Design the container that holds a sample while a gas chromatograph's sampler heats it and draws off vapour. We need 10 million a year.

Measure depths from the rim. The standing face is 75 to 75.5 mm down. The body is 22.7 to 23.2 mm across, for rack holes of 23.5 mm and up. The top takes a crimped aluminium cap, 20.1 mm inside and 7.5 mm deep, over a 3 mm rubber septum. That needs a 20 mm flange whose outer edge ends 3.6 mm down, then a neck of 16.5 mm at most, with 3 mm of jaw room below the flange's edge. The bore is 12.6 mm, with a lead-in of at least 0.5 mm.

It must hold 20 mL below the neck, show its contents and drain when inverted. Crimping presses the rim with 150 N. Gas reaches 4.1 bar; allow a threefold margin. Expect 200 °C, then room air, and acetone.

Heat, acetone and a visible sample point to borosilicate glass 3.3. Forming it from drawn tube in the flame, then annealing, gives an even 1.2 mm wall. Hoop stress is only 0.41 × 10.9 / 1.2 = 3.7 MPa.

The floor governs. It matches the wall, and a 4.5 mm heel limits its span to 14 mm. I estimate 39 MPa at three times the pressure, against about 40 for handled glass, so burst tests must confirm it. A 1 mm dish leaves a ring to stand on.

The shoulder slopes at 20° to drain into the bore, and 21.4 mL fits below the neck. The neck is 16.2 mm across, which leaves a 1.9 mm overhang for the folded cap.

A 30° bevel narrows the sealing land to 43 mm², so 150 N presses the rubber at 3.5 MPa. The flange's underside slopes at 20°, making its root 4.3 mm deep. The straight bore lets the forming plug withdraw.

The model, in FreeCAD:

```python
"""Vial, standing on z = 0 with z upwards; the rim, from which the brief measures depths, is at z = HEIGHT."""

from math import radians, sin, tan

import FreeCAD as App
import Part
from FreeCAD import Vector

HEIGHT = 75.5
BODY_D = 23
WALL = 1.2
HEEL_R = 4.5
DISH_DEPTH = 1
DISH_D = 11
DISH_CROWN_D = 4
DISH_R = 10
SHOULDER_DEPTH = 8.5  # from the rim to the foot of the neck
SHOULDER_ANGLE = 20
SHOULDER_R = 3
NECK_R = 1.5
FLANGE_D = 20
FLANGE_H = 3.6
NECK_D = 16.2
BORE_D = 12.6
LAND_D = 16  # the septum seals on the flat between the rounded edges of bevel and lead-in
BEVEL_ANGLE = 30
LEAD_IN = 0.5
LEAD_IN_ANGLE = 45
UNDERSIDE_ANGLE = 20  # the cap's skirt folds under it
UNDERSIDE_R = 1.2
EDGE_R = 0.4


def drop(outer_d, inner_d, angle):
    """Height of a cone between two diameters."""
    return (outer_d - inner_d) / 2 * tan(radians(angle))


MOUTH_D = BORE_D + 2 * LEAD_IN
FLANGE_Z = HEIGHT - FLANGE_H
NECK_Z = HEIGHT - SHOULDER_DEPTH
SHOULDER_Z = NECK_Z - drop(BODY_D, NECK_D, SHOULDER_ANGLE)
ROOM_D = BODY_D - 2 * WALL
ROOM_Z = SHOULDER_Z - WALL * tan(radians(90 - SHOULDER_ANGLE) / 2)
OUTSIDE = [
    (0, DISH_DEPTH, 0),
    (DISH_CROWN_D / 2, DISH_DEPTH, DISH_R),
    (DISH_D / 2, 0, DISH_R),
    (BODY_D / 2, 0, HEEL_R),
    (BODY_D / 2, SHOULDER_Z, SHOULDER_R),
    (NECK_D / 2, NECK_Z, NECK_R),
    (NECK_D / 2, FLANGE_Z - drop(FLANGE_D, NECK_D, UNDERSIDE_ANGLE), UNDERSIDE_R),
    (FLANGE_D / 2, FLANGE_Z, EDGE_R),
    (FLANGE_D / 2, HEIGHT - drop(FLANGE_D, LAND_D, BEVEL_ANGLE), EDGE_R),
    (LAND_D / 2, HEIGHT, EDGE_R),
]
INSIDE = [
    (0, WALL + DISH_DEPTH, 0),
    (DISH_CROWN_D / 2, WALL + DISH_DEPTH, DISH_R),
    (DISH_D / 2, WALL, DISH_R),
    (ROOM_D / 2, WALL, HEEL_R - WALL),
    (ROOM_D / 2, ROOM_Z, SHOULDER_R - WALL),
    (BORE_D / 2, ROOM_Z + drop(ROOM_D, BORE_D, SHOULDER_ANGLE), NECK_R + WALL),
    (BORE_D / 2, HEIGHT - drop(MOUTH_D, BORE_D, LEAD_IN_ANGLE), EDGE_R),
    (MOUTH_D / 2, HEIGHT, EDGE_R),
]

corners = OUTSIDE + INSIDE[::-1]
points = [Vector(r, 0, z) for r, z, _ in corners]
edges = []
start = points[0]
for i in range(1, len(corners) - 1):
    corner = points[i]
    radius = corners[i][2]
    back = (points[i - 1] - corner).normalize()
    ahead = (points[i + 1] - corner).normalize()
    half_angle = back.getAngle(ahead) / 2
    setback = radius / tan(half_angle)
    arc_start = corner + back * setback
    arc_middle = corner + (back + ahead).normalize() * (radius / sin(half_angle) - radius)
    arc_end = corner + ahead * setback
    edges.append(Part.LineSegment(start, arc_start).toShape())
    edges.append(Part.Arc(arc_start, arc_middle, arc_end).toShape())
    start = arc_end
edges.append(Part.LineSegment(start, points[-1]).toShape())
edges.append(Part.LineSegment(points[-1], points[0]).toShape())

half_section = Part.Face(Part.Wire(edges))
vial = half_section.revolve(Vector(0, 0, 0), Vector(0, 0, 1), 360)

result = vial
Part.show(result)
```
